- Top of a cooking machine's cabinet. It sheds water, and joins a basin and a tower that are welded to it. 300 a year.
- Datum: cabinet's middle in x and y (rear positive), ground in z.
- Frame top z 840.5. Side panels lie at x −360, up to z 838, and at x 360.3, up to z 822.5; door faces at y −400 must stay clear of drips. The cabinet's rear is at y 400.
- Basin, inside: x −322 to 112, y −392 to 170.
- Tower foot: x 124 to 364, y −424 to 400.
- Inside the tower, cables need x 227 to 325, y 21 to 110; hoses x 146 to 186, y −338 to −90.
- M8 bolts into threads in the frame: x 206 and 343.8 at y −130 and 274, through a base plate in the tower; x −343.8 at y −54 and 18, through the foot of a post that stands in the open. Plate and foot spread the load, and their wider holes, 12 and 10.5, give the room for setting.
- Hot water, fat and salt.

Water must leave this top without reaching the cabinet, so it is one sheet with its edges turned down. I use 1.5 mm 304, laser-cut and folded. The bolts clamp it between the base plate or the post's foot and the frame, so the sheet itself carries little. The post's two holes lie in the wet, so the post is bedded in silicone.

It is 728 wide, which puts the side skirts 2.2 to 2.5 outside the panels. The front edge at y −435 hangs 35 over the doors, so drips fall clear. The skirts reach down to z 790, at least 32 below the panels' tops. At the rear, left of the tower, an upstand of 12 keeps water from running down the back. It runs right up to the tower's wall at x 124 and is welded to it, as an upstand that stopped 4 short would let water through at its end. The fold needs a relief slot there. It is 0.5 wide and 3 long, and lies under the tower's wall, where it is welded shut too.

The basin's opening matches its inside, and the weld closes the joint all round. Both service openings have 8 mm corners, which an edge strip can follow. The cables' opening is lined with one, as the sheet's bare edge would chafe them. Bolt holes are 9 mm, for M8 with 1 mm of play.

Skirts meet at open corners with a 0.5 gap. The blank's edges are brushed, as hands rest there.

CAD program (CadQuery, mm):

```python
"""Worktop."""

import cadquery as cq

CLEAR = {3: 3.4, 4: 4.5, 5: 5.5, 6: 6.6, 8: 9.0}  # ISO 273 medium
HALF_W, HALF_D = 360, 400
SKIN, SHEET, CORNER_GAP = 1.2, 1.5, 0.5
EDGE_BREAK = 0.2  # on the cut edges of panels that hands meet; they are too large to tumble, and their blanks are brushed
TOP_Z = 842
SKIRT_Z = 790
TOP_X, TOP_FRONT = 364, -435
OPENING = (-329, 191)  # between the stiles
TUBE = 30
FRAME_X = (-(HALF_W - SKIN - TUBE / 2), OPENING[1] + TUBE / 2, HALF_W - SKIN - TUBE / 2)
FRAME_TOP = TOP_Z - SHEET
TILT_Y = -18
BASIN_X = (-322, 112)
BASIN_Y = (-392, 170)
TOWER_X = 124
BASE_BOLTS = [(x, y) for x in FRAME_X[1:] for y in (-130, 274)]
CABLE_WAY, HOSE_WAY = ((227, 325), (21, 110)), ((146, 186), (-338, -90))
POST_BOLT_Y = (-36, 36)


def block(x, y, z):
    size = (x[1] - x[0], y[1] - y[0], z[1] - z[0])
    return cq.Workplane("XY").box(*size, centered=False).translate((x[0], y[0], z[0]))


def break_edges(body, t, shortest=30):
    """Chamfers the cut edges of a sheet t thick. Round holes stay square, for screws and clinch nuts. On short cuts, as in a tray's corners, the break isn't drawn"""

    def is_cut(face):
        perimeter = sum(edge.Length() for edge in face.Edges())
        return face.geomType() == "PLANE" and shortest * t < face.Area() < t * perimeter / 2

    return body.faces().filter(is_cut).edges().filter(lambda edge: edge.Length() > 2 * t).chamfer(EDGE_BREAK)


POST_BOLTS = [(FRAME_X[0], TILT_Y + dy) for dy in POST_BOLT_Y]

bend, top = 2 * SHEET, (FRAME_TOP, TOP_Z)

# top and side skirts
worktop = (
    cq.Workplane("XZ", origin=(0, HALF_D - bend, 0))
    .moveTo(TOP_X, SKIRT_Z)
    .lineTo(TOP_X, TOP_Z - bend)
    .tangentArcPoint((-bend, bend))
    .lineTo(-TOP_X + bend, TOP_Z)
    .tangentArcPoint((-bend, -bend))
    .lineTo(-TOP_X, SKIRT_Z)
    .lineTo(-TOP_X + SHEET, SKIRT_Z)
    .lineTo(-TOP_X + SHEET, TOP_Z - bend)
    .tangentArcPoint((SHEET, SHEET))
    .lineTo(TOP_X - bend, FRAME_TOP)
    .tangentArcPoint((SHEET, -SHEET))
    .lineTo(TOP_X - SHEET, SKIRT_Z)
    .close()
    .extrude(HALF_D - TOP_FRONT - 2 * bend)
)

# front skirt
front = (
    cq.Workplane("YZ", origin=(-TOP_X + bend, 0, 0))
    .moveTo(0, TOP_Z)
    .lineTo(TOP_FRONT + bend, TOP_Z)
    .tangentArcPoint((-bend, -bend))
    .lineTo(TOP_FRONT, SKIRT_Z)
    .lineTo(TOP_FRONT + SHEET, SKIRT_Z)
    .lineTo(TOP_FRONT + SHEET, TOP_Z - bend)
    .tangentArcPoint((SHEET, SHEET))
    .lineTo(0, FRAME_TOP)
    .close()
    .extrude(2 * (TOP_X - bend))
)

# upstand, welded to the tower's wall
upstand = (
    cq.Workplane("YZ", origin=(-TOP_X + bend, 0, 0))
    .moveTo(0, FRAME_TOP)
    .lineTo(HALF_D - bend, FRAME_TOP)
    .tangentArcPoint((bend, bend))
    .lineTo(HALF_D, TOP_Z + 12)
    .lineTo(HALF_D - SHEET, TOP_Z + 12)
    .lineTo(HALF_D - SHEET, FRAME_TOP + bend)
    .tangentArcPoint((-SHEET, -SHEET))
    .lineTo(0, TOP_Z)
    .close()
    .extrude(TOWER_X + TOP_X - bend)
)

worktop = worktop.union(front).union(upstand)
worktop = worktop.union(block((TOWER_X + CORNER_GAP, TOP_X - bend), (0, HALF_D), top))  # the fold's relief slot lies under the tower's wall, and is welded shut
worktop = worktop.union(block((-TOP_X, TOP_X), (TOP_FRONT, TOP_FRONT + SHEET), (SKIRT_Z, TOP_Z - bend)))
for wall in ((-TOP_X, -TOP_X + SHEET), (TOP_X - SHEET, TOP_X)):
    worktop = worktop.union(block(wall, (TOP_FRONT + SHEET + CORNER_GAP, HALF_D), (SKIRT_Z, TOP_Z - bend)))

worktop = worktop.cut(block(BASIN_X, BASIN_Y, top).edges("|Z").fillet(1))
for way in (CABLE_WAY, HOSE_WAY):
    worktop = worktop.cut(block(*way, top).edges("|Z").fillet(8))
worktop = worktop.cut(
    cq.Workplane("XY", origin=(0, 0, FRAME_TOP))
    .pushPoints(BASE_BOLTS + POST_BOLTS)
    .circle(CLEAR[8] / 2)
    .extrude(SHEET)
)

result = break_edges(worktop, SHEET)
```
